This piece turns on a robot arm's base and carries the whole arm. Measure from its vertical turning axis and the base's underside. A hollow reducer enters from below: 300 mm spigot, 370 mm flange on a face 212 mm up, twenty M12 on a 340 mm circle. Its motor stands on a face 325 mm up, 134 mm behind the axis; their gears need that distance within 0.03 mm. The shoulder axis lies level, 175 mm forward and 495 mm up. Its reducer sits on the right (252 mm spigot, 304 mm flange on a face 16 mm from the middle, sixteen M10 on 280 mm), its 140 mm square motor on the left (face at 60 mm), coaxial within 0.02 mm. Both motors have 130 mm spigots and four M10 on 165 mm. A 40 mm stop pin enters from below, 230 mm forward, 242 mm up. A 4 mm plate on two M8, 36 mm to either side of the pin, holds it in. An 80 mm harness tube, fixed to the base, rises on the turning axis through the top, where an 80 × 100 × 10 mm lip seal keeps the oil in. Peak torques are 7,400 N m at the shoulder and 4,900 N m about the vertical. Oil inside; 1,500 a year.

Two reducers at right angles, each needing a stiff ring and an oil room behind it, make this a hollow casting. Ductile iron gives the stiffness, and so close to the floor its weight costs the drives little. It is sand cast on its side with two cores, one for the skirt and one for the shoulder drum.

Walls are about 9 mm in the skirt and 12 mm round the drum. Round each reducer's spigot the iron stays solid out to the rim, to hold the M12 and M10 threads. The left motor sits in a well 58 mm deep with 4 mm of air on each side, which shortens its overhang.

Milling alone would not hold 0.02 and 0.03 mm, so the four seats are ground, the two of the shoulder in one setting. Each has a 20° lead-in for its O-ring. The pin's socket is a blind bore 35 mm deep. Spot-faced M10 × 1 ports take the oil plugs.

The model, in CadQuery:

```python
"""Frame."""

import math
import cadquery as cq

PITCH = {3: 0.5, 4: 0.7, 5: 0.8, 6: 1, 8: 1.25, 10: 1.5, 12: 1.75, 14: 2, 16: 2}
LEAD_IN = 0.5
SEAL_LEAD = math.tan(math.radians(20))  # an O-ring enters its bore by a cone of this slope, as long as its cord is thick


class Holes:
    """Holes whose mouths lie at a level and face a side. kind: flat, bore (a seat), face, tap or tap through."""

    def __init__(self, side, level, spots, d, depth, kind, cord=0):
        self.side = side
        self.level = level
        self.spots = spots
        self.d = d
        self.depth = depth
        self.kind = kind
        self.cord = cord  # of the O-ring that enters a seat

    @property
    def lead_in(self):
        """How wide and how long a seat's chamfer is."""
        return (self.cord * SEAL_LEAD, self.cord) if self.cord else (LEAD_IN, LEAD_IN)


class Screws:
    """Cap screws whose heads face a side and bear at the seat's level; they pass the grip, then take their thread."""

    def __init__(self, size, length, side, seat, spots, grip):
        self.size = size
        self.length = length
        self.side = side
        self.seat = seat
        self.spots = spots
        self.grip = grip

    def under(self, depth):
        return self.seat - depth * (1 if self.side[0] == "+" else -1)

    def tapped(self):
        return Holes(self.side, self.under(self.grip), self.spots, self.size, self.length - self.grip + 2 * PITCH[self.size], "tap")


def ring(radius, angles, centre=(0, 0), start=0):
    """Spots on a circle: so many at even steps, or at the angles listed."""
    angles = [start + 360 * k / angles for k in range(angles)] if isinstance(angles, int) else angles
    return [(centre[0] + radius * math.cos(math.radians(a)), centre[1] + radius * math.sin(math.radians(a))) for a in angles]


def oblong(u0, u1, v0, v1, radius=0):
    return [(u0, v0, radius), (u1, v0, radius), (u1, v1, radius), (u0, v1, radius)]


def shifted(corners, du, dv):
    return [(c[0] + du, c[1] + dv, *c[2:]) for c in corners]


def bends(corners):
    """For each corner: its place, its radius and the unit directions to its two neighbours."""
    flat = [cq.Vector(c[0], c[1], 0) for c in corners]
    return [(p, c[2] if len(c) > 2 else 0, (flat[k - 1] - p).normalized(), (flat[(k + 1) % len(flat)] - p).normalized())
            for k, (p, c) in enumerate(zip(flat, corners))]


def inset(corners, by, least=3):
    """An anticlockwise outline moved inward; its radii follow, down to the least."""
    moved = []
    for p, radius, back, on in bends(corners):
        left_in, left_out = cq.Vector(back.y, -back.x, 0), cq.Vector(-on.y, on.x, 0)
        q = p + (left_in + left_out) * (by / (1 + left_in.dot(left_out)))
        moved.append((q.x, q.y, max(radius - by * math.copysign(1, on.cross(back).z), least)))
    return moved


MIDDLE, PAST = [(0, 0)], 4  # a cored room runs so far past a machined face
SHOULDER = SHOULDER_X, SHOULDER_Z = 175, 495
SKIRT_Z, DECK_Z, MOTOR_1_Z, MOTOR_1_X = 190, 316, 325, -134
SKIRT = [(0, SKIRT_Z), (200, SKIRT_Z, 3), (200, 240, 30), (168, 308, 25), (60, DECK_Z - 3), (58, DECK_Z), (0, DECK_Z)]
DRUM_FACE, DRUM_R, MOTOR_2_Y, COLLAR_Y = -42, 168, 60, 118
MOTOR_WELL = shifted(oblong(-74, 74, -74, 74, 16), *SHOULDER)  # motor 2 is sunk in it
DRUM = [(0, DRUM_FACE), (DRUM_R - 2, DRUM_FACE, 4), (DRUM_R, 0), (DRUM_R - 2, 48, 18), (104, 92, 10), (98, 100), (0, 100)]
PIN_X, CHIN_Z = 230, 240
CHIN_SLOT, CHIN_SLOT_X = oblong(-7, 7, 250, 302, 7), 255

MOTOR_SPOTS = ring(82.5, 4, start=45)  # IEC flange F165, with its spigot of 130
MOTOR_THREAD = 17
TUBE_SEAL = (80, 100, 10)
O_RINGS = {"Motor": (130, 2), "Gearbox 1": (300, 3), "Gearbox 2": (252, 3)}  # bore that it seals, cord


def sealed_seat(name, side, level, centre, depth):
    """The seat that a spigot with that O-ring enters: H7."""
    d, cord = O_RINGS[name]
    return Holes(side, level, [centre], d, depth, "bore", cord)


def oil_port(side, level, spots, depth, sunk):
    """A spot face and an M10 x 1 thread for a DIN 908 plug; level is the face's."""
    return [Holes(side, level + sunk * (1 if side[0] == "+" else -1), spots, 16, sunk, "flat"), Holes(side, level, spots, 10, depth, "tap through")]


FRAME_CLIP = Screws(6, 12, "-Y", DRUM_FACE - 2, ring(159, [205], SHOULDER), 2)
SKIRT_CLIP = Screws(6, 12, "-Y", -194, [(105, 246)], 2)
CASE_1_SCREWS = Screws(12, 45, "-Z", 187, ring(170, 20, start=9), 25)
STOP_PLATE, STOP_PLATE_THICK = oblong(204, 268, -52, 52, 14), 4
STOP_SCREWS = Screws(8, 20, "-Z", CHIN_Z - 2, [(PIN_X, -36), (PIN_X, 36)], STOP_PLATE_THICK)
CASE_2_SCREWS = Screws(10, 45, "-Y", -40, ring(140, 16, SHOULDER, start=11.25), 24)

FRAME_OIL = [*oil_port("+Z", 308, [(-20, -104), (-20, 104)], 16, 5), *oil_port("+Z", SHOULDER_Z + DRUM_R - 5, [(SHOULDER_X, 36)], 14, 5),
             *oil_port("+Y", 68, [(SHOULDER_X, 352)], 24, 6)]
GEARBOX_1_SEAT, MOTOR_1_SEAT = sealed_seat("Gearbox 1", "-Z", 212, MIDDLE[0], 30), sealed_seat("Motor", "+Z", MOTOR_1_Z, (MOTOR_1_X, 0), 8)
GEARBOX_2_SEAT, MOTOR_2_SEAT = sealed_seat("Gearbox 2", "-Y", -16, SHOULDER, 43), sealed_seat("Motor", "+Y", MOTOR_2_Y, SHOULDER, 8)
FRAME_HOLES = [Holes("-Z", SKIRT_Z, MIDDLE, 372, 22, "face"), GEARBOX_1_SEAT, CASE_1_SCREWS.tapped(),
               Holes("-Z", CHIN_Z + 2, [(PIN_X, 0)], 40, 35, "bore"), STOP_SCREWS.tapped(),
               Holes("-Z", DECK_Z - 20, MIDDLE, TUBE_SEAL[1], 15, "bore"), MOTOR_1_SEAT,
               Holes("+Z", MOTOR_1_Z, shifted(MOTOR_SPOTS, MOTOR_1_X, 0), 10, MOTOR_THREAD, "tap"),
               Holes("-Y", DRUM_FACE, [SHOULDER], 306, 26, "face"), GEARBOX_2_SEAT,
               CASE_2_SCREWS.tapped(), MOTOR_2_SEAT,
               Holes("+Y", MOTOR_2_Y, shifted(MOTOR_SPOTS, *SHOULDER), 10, MOTOR_THREAD, "tap"), *FRAME_OIL, FRAME_CLIP.tapped(), SKIRT_CLIP.tapped()]
ACROSS = {"X": "YZ", "Y": "XZ", "Z": "XY"}  # the plane across each axis
THROUGH = {"Y": "XY", "Z": "XZ"}  # the plane through each axis, which is its local y


def spot(axis, level, u, v):
    """The point at that level along the axis; u and v are the other two coordinates in their usual order."""
    return {"X": (level, u, v), "Y": (u, level, v), "Z": (u, v, level)}[axis]


def rounds(corners):
    """Each corner as its one point, or as the start, middle and end of its arc."""
    runs = []
    for p, radius, back, on in bends(corners):
        half = back.getAngle(on) / 2
        leg = radius / math.tan(half)
        run = [p + back * leg, p + (back + on).normalized() * (radius / math.sin(half) - radius), p + on * leg] if leg > 1e-4 else [p]
        runs.append([(q.x, q.y) for q in run])
    return runs


def sketch(corners, work):
    runs = rounds(corners)
    work = work.moveTo(*runs[0][0])
    for run, following in zip(runs, runs[1:] + runs[:1]):
        if len(run) == 3:
            work = work.threePointArc(run[1], run[2])
        if math.dist(run[-1], following[0]) > 1e-5:
            work = work.lineTo(*following[0])
    return work.close()


def outline(corners, axis="Z", level=0):
    """A sketch across the axis."""
    return sketch(corners, cq.Workplane(ACROSS[axis], origin=spot(axis, level, 0, 0)))


def turn(corners, axis="Z", centre=(0, 0)):
    """Revolves a profile."""
    return sketch(corners, cq.Workplane(THROUGH[axis], origin=spot(axis, 0, *centre))).revolve(360, (0, 0, 0), (0, 1, 0))


def pad(corners, axis, start, end):
    """Extrudes an outline."""
    return outline(corners, axis, start).extrude(start - end if axis == "Y" else end - start)


def blend(axis, stations):
    """Lofts through (level, outline) stations."""
    return cq.Workplane(obj=cq.Solid.makeLoft([outline(corners, axis, level).val() for level, corners in stations], True))


def rod(d, axis, start, end, centre=(0, 0)):
    return turn(oblong(0, d / 2, start, end), axis, centre)


def boss(d, axis, root, top, centre=(0, 0)):
    """A cast boss or pocket with 3 degrees of draft and a rounded end."""
    return turn([(0, root), (d / 2 + abs(top - root) * 0.05, root), (d / 2, top, 2), (0, top)], axis, centre)


def lump(corners, axis, root, top):
    """A cast pad or pocket with 2 degrees of draft."""
    return blend(axis, [(root, inset(corners, -abs(top - root) * 0.035)), (top, corners)])


def drill(body, groups):
    """Cuts groups of holes; threads are plain, at their major diameter."""
    tools = []
    for h in groups:
        r = h.d / 2
        if h.kind == "tap":
            pitch = PITCH[h.d]
            core, floor = r - pitch / 2, -h.depth - 2 * pitch
            shape = [(0, floor - 0.36 * core), (core, floor), (core, -h.depth), (r, -h.depth), (r, 0), (0, 0)]
        elif h.kind == "bore":
            wide, long = h.lead_in
            shape = [(0, -h.depth), (r, -h.depth), (r, -long), (r + wide, 0), (0, 0)]
        else:
            shape = [(0, -h.depth), (r, -h.depth), (r, 0), (0, 0)]
        out = 1 if h.side[0] == "+" else -1
        placed = [(x, h.level + out * z) for x, z in shape]
        tools += [turn(placed, h.side[1], s).val() for s in h.spots]
    return cq.Workplane(obj=body.val().cut(*tools).clean())


def frame_skin():
    def neck(back, front, right, left, facet):
        return [(back + 2, right, 10), (front - facet, right, 10), (front - 2, right + facet * 0.6, 10), (front, 0, 10),
                (front - 3, left - 16, 10), (front - 24, left, 10), (back + 3, left, 10), (back, 0, 10)]

    return (
        turn(SKIRT)
        .union(turn(DRUM, "Y", SHOULDER))
        .union(blend("Z", [(CHIN_Z, neck(64, 264, -92, 92, 40)), (320, neck(62, 270, -88, 84, 40)), (342, neck(60, 275, -39, 74, 14)), (420, neck(44, 296, -38, 52, 14))]))
        .union(lump(inset(MOTOR_WELL, -8), "Y", MOTOR_2_Y, COLLAR_Y))
        .union(blend("Z", [(z, shifted([(-w, -w + 2, 14), (w, -w + 2, 14), (w + 3, 0, 20), (w, w - 2, 14), (-w, w - 2, 14), (-w - 3, 0, 20)], MOTOR_1_X, 0))
                           for z, w in ((216, 50), (280, 75), (MOTOR_1_Z, 74))]))  # seat of motor 1
        .union(lump(oblong(322, 340, 440, 482, 4), "Y", 0, 66))  # synchronisation pad
        .union(boss(24, "Y", -150, SKIRT_CLIP.under(2), SKIRT_CLIP.spots[0]))
        .cut(pad(CHIN_SLOT, "X", CHIN_SLOT_X, 280))
    )


def frame_rooms():
    lower = (
        turn([(0, SKIRT_Z - PAST), (183, SKIRT_Z - PAST), (183, 209), (147, 209), (147, 245, 2), (187, 248, 8), (164, 296, 12), (45, 296, 4), (45, DECK_Z + PAST), (0, DECK_Z + PAST)])
        .union(turn([(0, 250), (42, 250, 8), (42, MOTOR_1_Z + PAST), (0, MOTOR_1_Z + PAST)], "Z", (MOTOR_1_X, 0)))
        .union(blend("Z", [(z, oblong(76, x, y0, y1, 14)) for z, x, y0, y1 in ((262, 198, -76, 74), (290, 198, -76, 72), (300, 240, -66, 66), (312, 244, -60, 62), (330, 244, -33, 58))]))
    )
    upper = (
        turn([(0, DRUM_FACE - 1), (150, DRUM_FACE - 1), (150, -19), (123, -19), (123, 29), (155, 31, 5), (154, 43, 6), (108, 77, 8), (0, 77)], "Y", SHOULDER)
        .cut(pad(inset(MOTOR_WELL, -14), "Y", 33, COLLAR_Y))
        .union(rod(56, "Y", 30, 48, SHOULDER))
        .union(rod(80, "Y", 48, COLLAR_Y, SHOULDER))
        .union(pad(MOTOR_WELL, "Y", MOTOR_2_Y + 3, COLLAR_Y + PAST))
    )
    return lower, upper


lower, upper = frame_rooms()
frame = (
    frame_skin()
    .cut(lower)
    .cut(upper)
    .cut(pad(inset(STOP_PLATE, -1), "Z", CHIN_Z - 1, CHIN_Z + 2))
    .cut(pad(inset(MOTOR_WELL, 2), "Y", MOTOR_2_Y, COLLAR_Y))
)

result = drill(frame, FRAME_HOLES)
```
